Four of these hold a removable shelf in a dry cabinet. Users move them between heights without tools.

Measure z from the sill of the slot, and y from the upright's outer face toward the shelf.

- The upright is a 2 mm web with slots 13 mm wide and 6 high.
- The shelf's side edge is a vertical 1 mm flange, at y 7.5 to 8.5. It must rest at z = -12.
- The shelf's end flanges pass at y 14.5, so the clip must stay short of that.
- Behind the web there is 5.5 mm before the side panel.
- Load: 50 N down through the flange when the shelf rocks on two clips.
- The clip mustn't fall out when the shelf is lifted off.
- Stored goods are sensitive, so no flaking coating.
- 8,000 a year.

A bent strip can hook, hang and cradle in one piece, and 8,000 a year pays for a stamping tool. Stainless 304, 1 mm thick, needs no coating.

The strip is 11 mm wide, so it has 1 mm at each side in the slot. It tilts in and drops. A tab then stands 9 mm up behind the web, 3 mm higher than the slot, and keeps the clip in place with the shelf removed. The bridge rests on the sill.

From there the leg slopes back until its heel meets the web near the floor. Load thus presses tab and heel against the upright, and no screw is needed. The floor's top lies at z = -12, and a lip at y 10 to 11 keeps the flange from slipping off.

The floor is the weak section. If the flange slides out to the lip, 50 N x 6.6 mm over 11 x 1 mm gives 180 MPa, against about 210 MPa proof stress. Bends have an inside radius of one thickness.

CAD program (CadQuery, mm):

```python
"""Shelf clip."""

import cadquery as cq

SHEET_T = 1
CLIP_W, CLIP_LINE = 11, [(-0.5, 9), (-0.5, 0.5), (3.7, 0.5), (2.4, -12.5), (10.5, -12.5), (10.5, -7.5)]
line = CLIP_LINE
t = SHEET_T
width = CLIP_W

path = cq.Wire.makePolygon([cq.Vector(0, y, z) for y, z in line]).fillet(1.5 * t)

result = cq.Workplane("XY", origin=(0, *line[0])).rect(width, t).sweep(path)
```
